Two wings of a toy hang by pins in grooves that are open at the bottom. One part has to shut all four grooves from below.

Datum: midway between two screw bosses on the head's underside, x to the rear, z up.
- Bosses 5 mm across at y ±7, drilled for ST2.2 screws from below.
- Each hinge axis passes x 6, y ±19.2, z 0 and falls outward 36°. Its pins, 4 mm across, lie from 5.25 to 7.25 mm each side of that point along the axis.
- Between each pair of pins a lever hangs 10.8 mm down and swings rearward up to 32°; leave it free.
- The belly offers a rib 1.5 mm thick under each outer pin: x 6, y 22.6 to 26.2, top at z -9.1.
- A screw head below reaches z -2.9 near the middle.
- A child leaning on one wing's root puts 50 N down on each of its pins.
- 200,000 a year.

One bar does the work of four caps: it is screwed on in the middle and stands on the belly at its ends.

It is moulded in ABS. The middle is 2.4 mm thick, which clears the screw head below by 0.5 mm. From there both ends slope down at the hinges' 36° and finish in feet over the belly's ribs, so the outer pins' load goes straight down.

Short tongues reach back under the inner pins. Blocks on them rise to the same sloping plane, 2.1 mm below the hinge axis, which leaves the pins 0.1 mm of play. At a tongue's root, 50 N × 2.4 mm on a section of 4.8 × 2.4 mm gives about 26 MPa, under ABS's yield of about 40 MPa.

Between inner and outer pads the rear edge is cut back, and the wing levers swing in that gap. The sides are drafted and the parting follows the underside, so two plain mould halves make it.

CAD program (FreeCAD, mm):

```python
"""Hinge bridge. Screwed under the head's crown; its four pads shut the grooves of the wings' pins.

The brief's datum, midway between the screw bosses, lies here at x -19, y 0, z 56.5.
"""

import FreeCAD as App
import Part
from FreeCAD import Vector
from math import cos, radians, sin, tan

PIN_DRAFT = 0.6  # on bosses, ribs and cores
PLAY = 0.2  # between mouldings that run on each other
SEAT = 0.1  # between mouldings that locate each other
CLEAR = 2.5
HINGE_AT = (-13, 19.2, 56.5)
HINGE_TILT = 36
HINGE_PIN_D = 4
BRIDGE_X0, BRIDGE_X1, PAD_X1, BRIDGE_Z, BRIDGE_TOP, BRIDGE_END, BRIDGE_SCREW = -23, -15.4, -10.5, 54.1, 56.5, 26.2, (-19, 7)
INNER_PAD, OUTER_PAD, PAD_FOOT = (10.9, 13.5), 22.6, 47.5  # the outer pad stands on a rib of the belly


def both(x, y):
    """A place and its mirror image."""
    return [(x, y), (x, -y)]


def slope(degrees):
    return tan(radians(degrees))


def rod(x, y, d, z0, z1):
    """An upright cylinder."""
    return Part.makeCylinder(d / 2, abs(z1 - z0), Vector(x, y, min(z0, z1)))


def prism(points, way):
    """A polygon in space, drawn out along a vector."""
    return Part.Face(Part.makePolygon(points + points[:1])).extrude(way)


def prism_x(points, x0, x1):
    """A polygon of (y, z) points, drawn out from x0 to x1."""
    return prism([Vector(x0, y, z) for y, z in points], Vector(x1 - x0, 0, 0))


def prism_y(points, y0, y1):
    """A polygon of (x, z) points, drawn out from y0 to y1."""
    return prism([Vector(x, y0, z) for x, z in points], Vector(0, y1 - y0, 0))


def rib(x0, x1, y0, y1, root, tip, draft=PIN_DRAFT):
    """An upright rib with these sides at its tip, drafted from there to its root."""
    grow = abs(tip - root) * slope(draft)
    block = prism_y([(x0 - grow, root), (x1 + grow, root), (x1, tip), (x0, tip)], y0 - 1, y1 + 1)
    return block.common(prism_x([(y0 - grow, root), (y1 + grow, root), (y1, tip), (y0, tip)], x0 - 1, x1 + 1))


def by_hinge(along, out):
    """(y, z) of a point that lies so far up the right hinge's axis, and so far out from it."""
    s, c = sin(radians(HINGE_TILT)), cos(radians(HINGE_TILT))
    return HINGE_AT[1] - along * c + out * s, HINGE_AT[2] + along * s + out * c


def notch(y0, y1):
    """Tools for a gap in the pads' side, widening upward by the draft, with conical inner corners."""
    tools = [
        prism_y([(BRIDGE_X1, PAD_FOOT), (PAD_X1 + 1, PAD_FOOT), (PAD_X1 + 1, ceiling), (BRIDGE_X1 - lean, ceiling)], y0, y1),
        prism_x([(y0, PAD_FOOT), (y1, PAD_FOOT), (y1 + lean, ceiling), (y0 - lean, ceiling)], BRIDGE_X1, PAD_X1 + 1),
    ]
    for y, turn in ((y0, 180), (y1, 90)):
        foot = Vector(BRIDGE_X1, y, PAD_FOOT)
        cone = Part.makeCone(0, lean, ceiling - PAD_FOOT, foot, Vector(0, 0, 1), 90)
        tools.append(cone.rotated(foot, Vector(0, 0, 1), turn))
    return tools


sunk = HINGE_PIN_D / 2 + SEAT
(y0, z0), fall = by_hinge(0, -sunk), slope(HINGE_TILT)
top, knee = BRIDGE_TOP, y0 - (BRIDGE_TOP - z0) / fall
end = z0 - (BRIDGE_END - y0) * fall
half = [(knee, top), (BRIDGE_END, end), (BRIDGE_END, PAD_FOOT), (OUTER_PAD, PAD_FOOT), (knee - 0.7, BRIDGE_Z)]
section = prism_x(half + [(-y, z) for y, z in half[::-1]], BRIDGE_X0 - 1, PAD_X1 + 1)

# The plan, drafted upward from the pads' feet
ceiling = top + 1
lean = (ceiling - PAD_FOOT) * slope(PIN_DRAFT)
plan = prism_y([(BRIDGE_X0, PAD_FOOT), (PAD_X1, PAD_FOOT), (PAD_X1 - lean, ceiling), (BRIDGE_X0 + lean, ceiling)],
               -BRIDGE_END - 1, BRIDGE_END + 1)

# The slanting ends of its back
up = Vector(0, 0, ceiling - PAD_FOOT)
for side in (1, -1):
    start = Vector(BRIDGE_X0, side * (knee - 6), PAD_FOOT)
    along = Vector(BRIDGE_X0 + 3.5, side * (BRIDGE_END + 1), PAD_FOOT) - start
    out = Vector(-side * along.y, side * along.x, 0).normalize()
    foot = start - along * 0.1
    plan = plan.cut(prism([foot, foot + out * 5, foot + out * 5 + up, foot - out * lean + up], along * 1.2))

# The gaps between the pads
inner, outer = INNER_PAD[0] - 2, INNER_PAD[1] + PLAY
for low, high in ((-inner, inner), (outer, OUTER_PAD), (-OUTER_PAD, -outer)):
    plan = plan.cut(notch(low, high))

bridge = section.common(plan)

# The inner pads' ribs, cut off along the hinge
pad = rib(BRIDGE_X1 + 0.3, PAD_X1 - 0.2, INNER_PAD[0], INNER_PAD[1] - 0.1, top, top + 7)
above = [by_hinge(0, -sunk), by_hinge(15, -sunk), by_hinge(15, 10), by_hinge(0, 10)]
pad = pad.cut(prism_x(above, BRIDGE_X1 - 1, PAD_X1 + 1))
bridge = bridge.fuse([pad, pad.mirror(Vector(0, 0, 0), Vector(0, 1, 0))])

bridge = bridge.cut([rod(x, y, CLEAR, BRIDGE_Z, top) for x, y in both(*BRIDGE_SCREW)])

result = bridge.removeSplitter()
Part.show(result)
```
